Two hand levers work a dividing head: one locks the spindle, the other moves a locating pin. Both are to be the same part.

- Each fits a cross hole in a round steel head of 20 mm diameter. The hole is reamed to 8 mm and is 12.5 mm deep from the head's surface.
- It must never come loose or turn in the hole, and it is not removed in service.
- A hand force of 100 N must give at least 4 N m about the head's axis.
- The levers sweep over each other in parallel planes, at the closest 13.9 mm apart, and must not touch.
- They are worked with wet, oily fingers, so there should be no sharp edges.
- With two to a product, 4,000 are needed a year.

4 N m from 100 N needs the hand at least 40 mm from the axis. The knob's centre is 31.5 mm outside a head of 10 mm radius, which makes 41.5 mm and 4.15 N m.

The levers pass in planes at least 13.9 mm apart, so the knob can be 13 mm across and still clear the other by 0.9 mm. Its edges are rounded to 6 mm, which makes it almost a ball and comfortable from any side.

Knob and shank are turned in one piece from free-cutting steel bar, then blackened. That leaves no joint at the knob to work loose. The shank is 8 mm thick. At the head's surface it bends with 100 × 31.5 = 3,150 N mm, or 3,150/50 = 63 MPa, which this steel carries easily.

The shank measures 8.06 mm over its knurl and is pressed 11 mm into the 8 mm hole, so it needs no pin or thread. A 0.7 mm chamfer starts it straight, and 1.5 mm stays free at the bottom of the hole.

CAD program (build123d, mm):

```python
"""Lever."""

from build123d import *

UP = (Align.CENTER, Align.CENTER, Align.MIN)
KNURLED = 0.06  # interference of a knurled shank in its reamed hole
LEVER_L, LEVER_D, KNOB_D, LEVER_SEAT = 38, 8, 13, 11


def steps(start, *lengths, mode=Mode.ADD):
    """Diameters along Z from start, each as (diameter, where it ends)."""
    for d, end in lengths:
        with Locations((0, 0, start)):
            Cylinder(d / 2, end - start, align=UP, mode=mode)
        start = end


def rims(part, *corners):
    """The circular edges about Z at these (diameter, z)."""
    circles = part.edges().filter_by(GeomType.CIRCLE)
    return [e for e in circles for d, z in corners if abs(e.radius - d / 2) + (e.arc_center - Vector(0, 0, z)).length < 1e-3]


with BuildPart() as lever:
    steps(LEVER_L - KNOB_D, (KNOB_D, LEVER_L))
    fillet(lever.edges().filter_by(GeomType.CIRCLE), KNOB_D / 2 - 0.5)
    steps(-LEVER_SEAT, (LEVER_D + KNURLED, LEVER_L - KNOB_D / 2))
    chamfer(rims(lever, (LEVER_D + KNURLED, -LEVER_SEAT)), 0.7)

result = lever.part
```
